This fixed housing carries the gears that swing a table tennis launcher's head. From the column's axis and the top of the support rod: the 50 mm column passes through, with M3 threads 22.5 mm down at 90°, 145° and 200° from the front, anticlockwise from above; the 18 mm rod, full of cables, ends 92 mm behind; the head's 58 mm thrust washer lies 10 mm up; a 5 mm pin for a 42 mm idler gear, whose hub starts 14 mm up, stands 54.15 mm behind; a home sensor sits 11.5 mm up, at 265° and 33.6 mm radius; a motor shelf lands 33 mm up, held by three M3 screws 28.5 mm up, one in each side 47 mm behind the axis and one in the rear wall; and an M5 thumb screw, 30.5 mm up in front, seats at 46 mm radius. The head's 24° wide vane (radius 26.5 to 37 mm, 12 to 25 mm up) must stop at 30° each way against 3.7 N m. Two 8 mm lead sockets face down. Indoors; 3,000 a year.

So many seats at different heights call for a moulding, and ABS holds its shape well enough for gears of this size. The body is an open-topped tray with 2.5 mm walls: round about the column, at 41.5 mm radius, and 51 mm wide behind it. Its walls clear the vane and the idler by about 2 mm, but the ribs behind the shelf's side inserts come within 0.7 mm of the idler.

A 56 mm post rises from the floor to carry the thrust washer. Below the floor it continues as a collar, where three screws reach the column's threads. The rod's socket has a smaller hole in its roof, which stops the rod and lets the cables through. The idler's pin is pressed 27 mm deep into a reamed boss.

Two hollow pillars stop the vane, with faces at 30 + 12 = 42°. The load there is 3.7 / 0.034 = 109 N, 32 mm above the floor; a pillar alone would see about 13 MPa, and it is also joined to the outer wall. Heat-set inserts take the thumb screw and the shelf's screws.

The part in CadQuery (millimetres):

```python
"""Sweep housing.

The column stands on the z axis and the front is +x. z counts from the ground: the top of the support rod is at z = 818.
The sector is the head's gear, which carries the vane and the home sensor's flag.
"""

import math
import cadquery as cq

WALL = 2.5
DRAFT = 1
FINE_DRAFT = 0.6
CORNER_R = WALL / 2  # inside, where the walls of a moulding meet
PILOT = {2.2: 1.75, 2.9: 2.3}  # holes for screws that form their own thread
CLEAR = {2: 2.4, 2.2: 2.5, 2.5: 2.8, 2.9: 3.2, 3: 3.4, 4: 4.5, 5: 5.5, 6: 6.6}
TUBE_D = 50
ROD_X = -92
ROD_D = 18
ROD_BORE = 15
ROD_TOP = 818
END_PLAY = 0.3
ROD_BOSS_D = 24
SWEEP_STOP = 30
VANE = 12  # half the angle of the sector's vane
PILLAR_TOP = 840.5
COLUMN_PLAY = 0.4
HOUSING_R = 41.5
HOUSING_FLOOR = 801
HOUSING_TOP = 851
HOUSING_BROW = 857
HOUSING_REAR = -116
HOUSING_HALF = 25.5
HOUSING_COLLAR = 790
HOUSING_COLLAR_D = 56
COLLAR_SCREW_Z = 795.5
COLLAR_SCREW_ANGLES = [90, 145, 200]
THRUST_Z = 828
HEAD_SOCKETS = [(-50, 15), (-35, 15)]  # for the lower and the upper wheel's lead, behind the collar
KEEPER_Z = 848.5  # thumb screw that seats on its shoulder; its tip reaches over the sector's rim and keeps the head on
KEEPER_SEAT = 46
KEEPER_PAD = 12
SHELF_FRONT = 10
SKIRT_SCREW = (-47, 846.5)
GEAR_MODULE = 1
SECTOR_TEETH = 68
IDLER_TEETH = 40
MESH_PLAY = 0.15  # added to each centre distance
IDLER_X = -GEAR_MODULE * (SECTOR_TEETH + IDLER_TEETH) / 2 - MESH_PLAY
IDLER_PIN = (5, 45, 805)  # diameter, length, foot
IDLER_FOOT = 832
FLAG_R = 33.6  # the flag hangs from the sector, so that the sweep's zero is the head's in any mesh
HOME_ANGLE = 265
HOME_Z = 829.5
HOME_SCREW_Y = 9.5
SLEEVE_R = 33
INSERT = {2: (3, 3), 3: (4, 4), 5: (6, 6)}  # heat-set inserts: diameter, length
JACK_THREAD = 8  # DC barrel socket 5.5 x 2.1


def lean(height, draft=DRAFT):
    return abs(height) * math.tan(math.radians(draft))


def polar(radius, angle, centre=(0, 0)):
    return centre[0] + radius * math.cos(math.radians(angle)), centre[1] + radius * math.sin(math.radians(angle))


def block(x0, x1, width, radius, z0, z1):
    """A block with rounded corners, centred on the x axis, that narrows from z0 to z1."""
    return (
        cq.Workplane("XY", origin=((x0 + x1) / 2, 0, z0))
        .sketch()
        .rect(x1 - x0, width)
        .vertices()
        .fillet(radius)
        .finalize()
        .extrude(z1 - z0, taper=FINE_DRAFT)
    )


def post(spot, root, tip, d, draft=FINE_DRAFT):
    """A round post or core of diameter d at the tip, thicker toward the root."""
    height, start, way = abs(tip - root), cq.Vector(*spot, root), cq.Vector(0, 0, tip - root)
    if not draft:
        return cq.Solid.makeCylinder(d / 2, height, start, way)
    return cq.Solid.makeCone(d / 2 + lean(height, draft), d / 2, height, start, way)


def footed_post(spot, root, tip, d, draft=FINE_DRAFT):
    """A round post of diameter d at the tip, which runs into the wall at its root with a fillet."""
    up = math.copysign(1, tip - root)
    foot, buried = d / 2 + lean(tip - root, draft), root - 0.5 * up
    toe = foot + CORNER_R + 0.1
    slope = math.radians(draft)
    run = CORNER_R / math.tan((math.pi / 2 + slope) / 2)  # from the corner to the fillet's ends
    return (
        cq.Workplane("XZ", origin=(*spot, 0))
        .moveTo(0, buried)
        .lineTo(toe, buried)
        .lineTo(toe, root)
        .lineTo(foot + run, root)
        .tangentArcPoint((foot - run * math.sin(slope), root + up * run * math.cos(slope)), relative=False)
        .lineTo(d / 2, tip)
        .lineTo(0, tip)
        .close()
        .revolve(360, (0, 0, 0), (0, 1, 0))
    )


def sector(r0, r1, a0, a1, z0, z1, draft):
    """A piece of a ring that narrows on all sides from z0 to z1."""
    inset = lean(z1 - z0, draft)
    ring = (
        cq.Workplane("XZ")
        .polyline([(-r0, z0), (-r1, z0), (-r1 + inset, z1), (-r0 - inset, z1)])
        .close()
        .revolve(360, (0, 0, 0), (0, 1, 0))
    )
    # a wedge that slants along its middle, so that both of its sides have the draft
    shift = inset / math.sin(math.radians(abs(a1 - a0) / 2))
    corners = [cq.Vector(0, 0, z0), cq.Vector(*polar(200, a0), z0), cq.Vector(*polar(200, a1), z0)]
    wedge = cq.Solid.extrudeLinear(
        cq.Wire.makePolygon(corners, close=True), [], cq.Vector(*polar(shift, (a0 + a1) / 2), z1 - z0)
    )
    return ring.intersect(cq.Workplane(obj=wedge))


def housing_form(gap=0):
    """The housing's outside, or with a gap the room inside it."""
    bottom, radius = HOUSING_FLOOR + gap, CORNER_R if gap else 1.5
    height = HOUSING_TOP - bottom
    front = cq.Solid.makeCone(
        HOUSING_R - gap - lean(height, FINE_DRAFT), HOUSING_R - gap, height, cq.Vector(0, 0, bottom), cq.Vector(0, 0, 1)
    )
    rear = block(HOUSING_REAR + gap, 0, 2 * (HOUSING_HALF - gap), 6 - gap, HOUSING_TOP, bottom)
    form = (
        cq.Workplane(obj=front)
        .faces("<Z")
        .edges()
        .fillet(radius)
        .union(rear.faces("<Z").edges().fillet(radius))
    )
    if not gap:  # the corners between the round front and the rear
        x = -math.sqrt(HOUSING_R**2 - HOUSING_HALF**2)
        corners = cq.selectors.BoxSelector(
            (x - 1.5, -HOUSING_HALF - 1, HOUSING_FLOOR - 1), (x + 1.7, HOUSING_HALF + 1, HOUSING_TOP + 1)
        )
        form = form.edges(corners).fillet(CORNER_R)
    return form


def skirt_screws():
    """The face of the shelf's skirt at each of its screws, and the way that the screw points."""
    x, z = SKIRT_SCREW
    sides = [(cq.Vector(x, side * (HOUSING_HALF + WALL), z), cq.Vector(0, -side, 0)) for side in (-1, 1)]
    return sides + [(cq.Vector(HOUSING_REAR - WALL, 0, z), cq.Vector(1, 0, 0))]


def home_screws():
    return [polar(side * HOME_SCREW_Y, HOME_ANGLE + 90, polar(FLAG_R, HOME_ANGLE)) for side in (-1, 1)]


def sweep_housing_moulding():
    floor, axis, rod, pad = HOUSING_FLOOR + WALL, (0, 0), (ROD_X, 0), KEEPER_PAD / 2
    brow, stop = math.degrees(math.acos((SHELF_FRONT + 0.5) / (HOUSING_R - WALL))), SWEEP_STOP + VANE

    housing = housing_form()
    for end in (KEEPER_Z - pad, KEEPER_Z + pad):
        housing = housing.union(block(HOUSING_R - 2, KEEPER_SEAT, KEEPER_PAD, 1, HOUSING_TOP, end))
    housing = housing.cut(housing_form(WALL))

    for at, way in skirt_screws():  # ribs behind the inserts
        wall = at + way * WALL
        rib = (
            cq.Workplane(cq.Plane((wall.x, wall.y, floor), way, (0, 0, 1)))
            .center((WALL + 2.9) / 2, 0)
            .rect(WALL + 0.9, 8.8)
            .extrude(HOUSING_TOP - floor, taper=FINE_DRAFT)
        )
        housing = housing.union(rib)

    housing = housing.union(sector(HOUSING_R - WALL, HOUSING_R, -brow, brow, HOUSING_TOP, HOUSING_BROW, DRAFT))
    housing = housing.union(footed_post(axis, HOUSING_FLOOR, HOUSING_COLLAR, HOUSING_COLLAR_D))
    housing = housing.union(footed_post(axis, floor, THRUST_Z, HOUSING_COLLAR_D))

    for side in (-1, 1):  # hollow pillars that stop the sector's vane
        wall = sector(
            SLEEVE_R - 2, HOUSING_R - 1.5, side * stop, side * (stop + 20), PILLAR_TOP, floor, -FINE_DRAFT
        )
        core = sector(
            SLEEVE_R + 0.5, HOUSING_R - 3, side * (stop + 4.5), side * (stop + 15.5), PILLAR_TOP, floor, FINE_DRAFT
        )
        housing = housing.union(wall).cut(core)

    housing = housing.union(footed_post(rod, HOUSING_FLOOR, HOUSING_FLOOR - 4, ROD_BOSS_D))
    housing = housing.union(footed_post(rod, floor, ROD_TOP + WALL, ROD_D + 4.5))
    housing = housing.union(footed_post((IDLER_X, 0), floor, IDLER_FOOT - END_PLAY, IDLER_PIN[0] + 5))

    spread = lean(HOME_Z - floor, FINE_DRAFT)
    for x, y in home_screws():  # ribs that carry the home sensor
        rib = block(
            math.hypot(x, y) - 2.3 - spread,
            HOUSING_R - 1.5 + spread,
            4.6 + 2 * spread,
            1 + spread,
            floor,
            HOME_Z,
        )
        housing = housing.union(rib.rotate((0, 0, 0), (0, 0, 1), math.degrees(math.atan2(y, x))))

    housing = housing.cut(post(axis, HOUSING_COLLAR, HOUSING_FLOOR, TUBE_D + COLUMN_PLAY))
    housing = housing.cut(post(axis, THRUST_Z, HOUSING_FLOOR, TUBE_D + COLUMN_PLAY))
    housing = housing.cut(post(rod, HOUSING_FLOOR - 4, ROD_TOP, ROD_D + 0.3))
    housing = housing.cut(post(rod, ROD_TOP, ROD_TOP + WALL, ROD_BORE - 0.5, 0))
    for spot in home_screws():  # the cored holes have the pilot's size at half depth
        housing = housing.cut(post(spot, HOME_Z, HOME_Z - 10, PILOT[2.2] - lean(10, FINE_DRAFT)))
    for spot in HEAD_SOCKETS:
        housing = housing.cut(post(spot, HOUSING_FLOOR, floor, JACK_THREAD + 0.2, 0))
    return housing


def collar_holes(outer, d):
    return [
        (cq.Vector(*polar(outer / 2, angle), COLLAR_SCREW_Z), cq.Vector(*polar(-1, angle), 0), d, 7)
        for angle in COLLAR_SCREW_ANGLES
    ]


def housing_holes():
    """For the collar's screws, and for the inserts of the shelf's screws and of the thumb screw."""
    keeper = (cq.Vector(KEEPER_SEAT + 1, 0, KEEPER_Z), cq.Vector(-1, 0, 0), INSERT[5][0], 12)
    skirt = [(at, way, INSERT[3][0], 3 * WALL + 1) for at, way in skirt_screws()]
    return collar_holes(HOUSING_COLLAR_D + 1, CLEAR[3]) + skirt + [keeper]


def idler_seat():
    """The reamed press fit of the idler's pin, and the drilled hole under it."""
    depth, core = IDLER_FOOT - IDLER_PIN[2], IDLER_PIN[0] - 0.2
    end = IDLER_FOOT - depth - 0.5
    return [
        post((IDLER_X, 0), IDLER_FOOT, IDLER_PIN[2], IDLER_PIN[0] - 0.03, 0),
        post((IDLER_X, 0), IDLER_FOOT, end, core, 0),
        cq.Solid.makeCone(core / 2, 0, 0.3 * core, cq.Vector(IDLER_X, 0, end), cq.Vector(0, 0, -1)),
    ]


piece = sweep_housing_moulding()
for at, along, d, depth in housing_holes():
    piece = piece.cut(cq.Solid.makeCylinder(d / 2, depth, at, along))
for tool in idler_seat():
    piece = piece.cut(tool)

result = piece
```
